The robot's skirt has an arch on each side, closed by a panel. This note covers the left one: 150 a year, painted, indoors, kicked and brushed by trolleys.

Use heights from the floor, and distances ahead of or behind the wheel axis.
- Skin: elliptical in plan. Half width and depth are 299/299 at height 90, 297/297 at 165, 291/287 at 245, 279/270 at 325, 258/245 at 425 and 233/214 at 525.
- Arch frame: bonded behind the panel, its face 3.15 mm under the skin, from height 200 up. Its inner edge passes 187 ahead and behind at height 242, 165 at 320, 128 at 395 and 74 at 466, with its apex at 508.
- Skirt edges: 230 ahead and behind at height 90, 192 at 323. The frame should show as a band between.
- Hem: it laps 15 mm up behind the panel, to height 105. The rubber bumper round it has its top at 90.
- Skirt feet: two, bonded behind the panel's lower corners and the skirt beside them, up to height 162 ahead and 200 behind.
- Lidar slit: heights 165 to 197 stay open forward of 9 mm ahead of the axis.

This is a large, shallow, doubly curved shell with a visible outside. At 150 a year, forming 3 mm ABS in a hollow tool suits it: the tool is cheap and its face makes the painted side. The left and right panels must be formed together, lower edge to lower edge, and cut apart. A tool for one alone would need a wall up to 94 mm deep under that edge. Lining it would take about another fifth of the side view's area, and thin the sheet to an average of 3 / 1.3 = 2.3 mm, least where feet hit. The 3.15 mm over the frame would leave 0.15 mm for glue under a full 3 mm. But the panel's face is about a tenth larger than its side view, so the drawn sheet averages 3 / 1.1 = 2.7 mm, and less at the lower edge, where the tool is deepest. The glue has about 0.45 mm to fill, so it must be a gap-filling one.

The panel curves only toward the robot's side, so it leaves the tool sideways, and the router trims it from the same direction.

Its edge runs 14 mm outside the frame's inner edge. That gives a bond round the arch from height 200 up and puts the apex at 522. Below the frame, the skirt feet hold the panel's two ends. About 13 mm of frame still shows beside the panel at height 323.

The lower edge sits at 90.15, just clear of the bumper, and the hem's lap backs it where feet hit. The slit's end is cut as a slot 32 mm high with a round end. A square corner there would start cracks.

The part in build123d (millimetres):

```python
"""Left side panel."""

import functools
import math
from build123d import *

WALL = 3
BOND = 0.15
STATION = 20  # between the sections of the body
BODY = [(20, 299, 299, 299, 2), (90, 299, 299, 299, 2), (165, 297, 297, 297, 2), (245, 291, 287, 287, 2), (325, 279, 270, 270, 2),
        (425, 258, 245, 245, 2), (525, 233, 214, 214, 2), (605, 212, 188, 188, 2), (660, 196, 171, 168, 2), (700, 184, 165, 154, 2),
        (740, 175, 171, 147, 2.1), (775, 172, 181, 150, 2.2), (815, 178, 190, 157, 2.6), (860, 189, 188, 161, 3.1), (935, 201, 174, 167, 3.6),
        (1035, 208, 156, 174, 4.1), (1140, 207, 137, 176, 4.5), (1240, 197, 120, 169, 5), (1360, 175, 99, 154, 5)]
HEM_R = 300
HEM_TOP = 90
SKIRT_LOW = HEM_TOP + BOND
SLIT_LOW = 165
SLIT_TOP = 197
SLIT_END = -9
ARCH_PANEL = [(219, 60), (214, 150), (201, 245), (178, 325), (140, 402), (84, 475), (43, 510), (0, 522)]  # the side panel's edge, seen from the side
WAIST_HALF = 190
WAIST_EASE = 1.5
SKIRT_TOP = {-1: (666, 730), 1: (699, 725)}  # front and back: height in the middle and at WAIST_HALF
TORSO_LOW = {-1: (719, 833), 1: (780, 822)}
FAR = 700  # further than any piece reaches from its sketch


def sin(angle):
    return math.sin(math.radians(angle))


def cos(angle):
    return math.cos(math.radians(angle))


def between(rows, at):
    """The row at that place, on a fair curve through the given rows."""
    def slope(k, i):
        a, b, c = rows[max(k - 1, 0)], rows[k], rows[min(k + 1, len(rows) - 1)]
        if a is b or b is c:
            return (c[i] - a[i]) / (c[0] - a[0])
        before, after = b[0] - a[0], c[0] - b[0]
        return ((b[i] - a[i]) * after / before + (c[i] - b[i]) * before / after) / (before + after)

    k = max([0] + [k for k, row in enumerate(rows[:-1]) if row[0] <= at])
    step = rows[k + 1][0] - rows[k][0]
    t = (at - rows[k][0]) / step
    return [(1 + 2 * t) * (1 - t) ** 2 * rows[k][i] + t * t * (3 - 2 * t) * rows[k + 1][i]
            + step * t * (1 - t) * ((1 - t) * slope(k, i) - t * slope(k + 1, i)) for i in range(1, len(rows[0]))]


def steps(first, last, count):
    return [first + (last - first) * k / count for k in range(count + 1)]


def grown(points, by, closed=True):
    """The points of an outline that runs anticlockwise, moved outward."""
    out = []
    for k, (u, v) in enumerate(points):
        a, b = (points[k - 1], points[(k + 1) % len(points)]) if closed else (points[max(k - 1, 0)], points[min(k + 1, len(points) - 1)])
        out.append((u + by * (b[1] - a[1]) / math.dist(a, b), v - by * (b[0] - a[0]) / math.dist(a, b)))
    return out


def lofted(rings, depth=0, way=None, arcs=4, deeper=lambda point: 0):
    """A smooth solid through flat rings of points, each drawn as so many arcs; with depth, the surface that lies so far under it.
    way: the direction that the rings have where their arcs meet; deeper: what is added to the depth at a point."""
    wires, n = [], len(rings[0])
    for k, ring in enumerate(rings):
        before, after = rings[max(k - 1, 0)], rings[min(k + 1, len(rings) - 1)]
        square = (ring[n // 3] - ring[0]).cross(ring[2 * n // 3] - ring[0]).normalized()
        points = []
        for j, point in enumerate(ring):
            inward, rise = square.cross((ring[(j + 1) % n] - ring[j - 1]).normalized()), after[j] - before[j]
            points.append(point + inward * (depth + deeper(point)) * min(math.hypot(1, rise.dot(inward) / rise.dot(square)), 2.5))
        ways = [(points[(j + 1) % n] - points[j - 1]) * 0.5 for j in range(n)]
        if way:
            ways = [way * way.dot(w) for w in ways]
        each = n // arcs
        wires.append(Wire([Edge.make_spline((points + points)[j:j + each + 1], [ways[j], ways[(j + each) % n]], parameters=list(range(each + 1)), scale=False)
                           for j in range(0, n, each)]))
    return Solid.make_loft(wires)


def body_point(z, angle):
    wide, front, back, full = between(BODY, z)
    across, along, reach = cos(angle), sin(angle), 1
    for _ in range(12 if along < 0 else 0):
        reach /= (abs(reach * across) ** full + (reach * along) ** 2) ** (1 / full)
    return Vector(wide * reach * across, (front if along < 0 else back) * reach * along, z)


def waist_ease(point):
    """The waist draws in between the skirt's edge and the torso's, so that the torso closes round it with room."""
    side = 1 if point.Y > 0 else -1
    low, high = (mid + (end - mid) * (point.X / WAIST_HALF) ** 2 for mid, end in (SKIRT_TOP[side], TORSO_LOW[side]))
    t = min(max((point.Z - low) / (high - low), 0), 1)
    return WAIST_EASE * t * t * (3 - 2 * t)


@functools.cache
def body(low, high, depth=0, eased=False):
    """Skirt and torso as one solid, from a little under low to a little over high."""
    heights = range((int(low) // STATION - 1) * STATION, (int(high) // STATION + 2) * STATION + 1, STATION)
    return lofted([[body_point(z, a) for a in steps(0, 360, 32)[:-1]] for z in heights], depth, Vector(0, 1, 0), 2, lambda point: eased and waist_ease(point))


def arch(by=0):
    with BuildSketch() as outline:
        with BuildLine():
            curve = Spline(grown(ARCH_PANEL + [(-y, z) for y, z in ARCH_PANEL[-2::-1]], by, closed=False))
            Line(curve @ 1, curve @ 0)
        make_face()
    return outline.sketch


def side_panel_outline():
    with BuildSketch() as outline:
        add(arch())
        split(bisect_by=Plane.XZ.offset(-SKIRT_LOW), keep=Keep.BOTTOM)
        with Locations((SLIT_END - HEM_R / 2, (SLIT_LOW + SLIT_TOP) / 2)):
            SlotOverall(HEM_R, SLIT_TOP - SLIT_LOW, mode=Mode.SUBTRACT)  # end of the lidar slit
    return outline.sketch


def side_shell(outline, depth):
    """A formed piece of the skirt's left side, trimmed along x."""
    with BuildPart() as shell:
        with BuildSketch(Plane.YZ):
            add(outline)
        extrude(amount=FAR)
        add(body(SKIRT_LOW, 730, depth), mode=Mode.INTERSECT)
        add(body(SKIRT_LOW, 730, depth + WALL), mode=Mode.SUBTRACT)
    return shell.part


@functools.cache
def make_left_side_panel():
    return side_shell(side_panel_outline(), 0)


result = make_left_side_panel()
```
